On show, a prosthetic arm lies level on two full drinks bottles, and this piece joins the front bottle to the arm. The bottle's cap is 30 mm across, and its top is 48 mm below the arm's axis. Measured from the wrist toward the elbow, the cap's centre is at 2 mm. The forearm above is oval: 73 mm high and 56 mm thick at 12 mm, and 83 by 80 mm at 53 mm. The hand reaches forward from the wrist, and its closing fingers need the space ahead of −44 mm, and at the axis's height ahead of −41 mm, more than 17 mm to the side. A switch and a charging socket on the back of the forearm, at 65 and 43.5 mm and 14 mm below the axis, stay in use. The load is at most 7 N, indoors. Ten stands a year.

The load is small, so shape decides. The cradle is a trough of 42.5 mm inner radius with a 2 mm wall (2.4 mm ahead of −22 mm), 126 mm long, printed in PETG standing on its square end, with support under the collar and the saddles.

Two saddles, each 5 mm wide, rise under the forearm at 5 to 10 mm and 57 to 62 mm. They are cut to its oval skin, so the arm lies level although it tapers, and doesn't roll. A collar below, 30.4 mm inside and 11 mm deep, drops over the cap with 0.2 mm a side and is glued there, so that the cradle can't tilt.

The front end shrinks to a lip 33 mm wide, which lets the fingers close past it. On the back the wall drops to 25 mm below the axis near the switch and the charging socket, so both can be reached with the arm in place.

CAD program (CadQuery, mm):

```python
"""Front cradle."""

import math
import cadquery as cq

AXIS_HEIGHT = 260
PLAY = 0.2
WRIST_T = 3
FOREARM_ROWS = [(WRIST_T, 25, 34.5, 2.5), (12, 28, 36.5, 2.4), (32, 35, 39.5, 2.2), (53, 40, 41.5, 2.05), (72, 42.5, 42.7, 2), (86, 43, 43, 2)]  # x, half thickness, half height, fullness
ARM_R = FOREARM_ROWS[-1][1]
BOTTLE_X = 2
CAP_R = 15
BOTTLE_H = 212
CRADLE_T, COLLAR_T, SADDLES = 2, 1.2, [(5, 10), (57, 62)]
TAPE_X, TAPE_T = (-63, -22), 0.4
FRONT_CRADLE = [(-63, -50), (-61, -40.5), (-43.5, -40), (-39.5, 3, 2), (63, -9, 2), (63, -50)]  # its front corners are cut back to clear the closing fingers


def sin(angle):
    return math.sin(math.radians(angle))


def cos(angle):
    return math.cos(math.radians(angle))


def prism(corners, ys):
    """A polygon of (x, z), extruded along y; a third number rounds that corner."""
    body = (
        cq.Workplane("XZ", origin=(0, ys[1], 0))
        .polyline([c[:2] for c in corners])
        .close()
        .extrude(ys[1] - ys[0])
    )
    for x, z, radius in (c for c in corners if len(c) == 3):
        corner = cq.selectors.NearestToPointSelector((x, (ys[0] + ys[1]) / 2, z))
        body = body.edges("|Y").edges(corner).fillet(radius)
    return body


def meridian(angle):
    """The plane (x, r) at an angle round the forearm."""
    return cq.Plane(origin=(0, 0, 0), xDir=(1, 0, 0), normal=(0, -sin(angle), -cos(angle)))


def tube(xs, radii, arc=(0, 360)):
    return (
        cq.Workplane(meridian(arc[0]))
        .polyline([(xs[0], radii[0]), (xs[1], radii[0]), (xs[1], radii[1]), (xs[0], radii[1])])
        .close()
        .revolve(arc[1] - arc[0], (0, 0, 0), (-1, 0, 0))
    )


def oval(x, a, b, fullness):
    """A section between an ellipse (2) and a rectangle."""
    points = []
    for angle in range(270, 630, 15):
        r = (abs(cos(angle)) ** fullness + abs(sin(angle)) ** fullness) ** (-1 / fullness)
        points.append((a * r * cos(angle), b * r * sin(angle)))
    return (
        cq.Workplane("YZ", origin=(x, 0, 0))
        .spline(points, periodic=True, parameters=list(range(len(points) + 1)), makeWire=True)
        .val()
    )


def forearm_body():
    """The forearm's skin."""
    return cq.Workplane(obj=cq.Solid.makeLoft([oval(*row) for row in FOREARM_ROWS]))


def cradle(side, radius, x, tape):
    """A trough with the side view given, on a collar that fits a bottle's cap."""
    top = BOTTLE_H - AXIS_HEIGHT
    start, end = side[0][0], side[-1][0]
    trough = (
        tube((start, end), (radius, radius + CRADLE_T))
        .union(tube(tape, (radius, radius + CRADLE_T + TAPE_T)))
        .intersect(prism(side, (-60, 60)))
    )
    collar = (
        cq.Workplane("XY", origin=(x, 0, top - 11))
        .circle(CAP_R + PLAY + COLLAR_T)
        .extrude(-radius + 4 - (top - 11))
    )
    bore = cq.Workplane("ZY", origin=(end, 0, 0)).circle(radius).extrude(end - start)
    cap = cq.Workplane("XY", origin=(x, 0, top - 11)).circle(CAP_R + PLAY).extrude(11)
    return collar.union(trough).cut(bore).cut(cap)


front = cradle(FRONT_CRADLE, ARM_R - 0.5, BOTTLE_X, TAPE_X)

# saddles under the forearm
saddles = cq.Workplane("XY")
for xs in SADDLES:
    saddles = saddles.add(tube(xs, (25, ARM_R + 0.5), (225, 315)).cut(forearm_body()))
for saddle in saddles.vals():
    front = front.union(cq.Workplane(obj=saddle))

x0, x1 = FRONT_CRADLE[0][0], FRONT_CRADLE[2][0]
front = front.cut(
    cq.Workplane("XY", origin=((x0 + x1) / 2, 0, -50))
    .pushPoints([(0, -23.25), (0, 23.25)])
    .rect(x1 - x0, 13.5)
    .extrude(50)
)
front = front.cut(prism([(10, 4), (38, -25, 20), (64, -25), (64, 4)], (0, 60)))  # clears the main switch and the charging socket

result = front
```
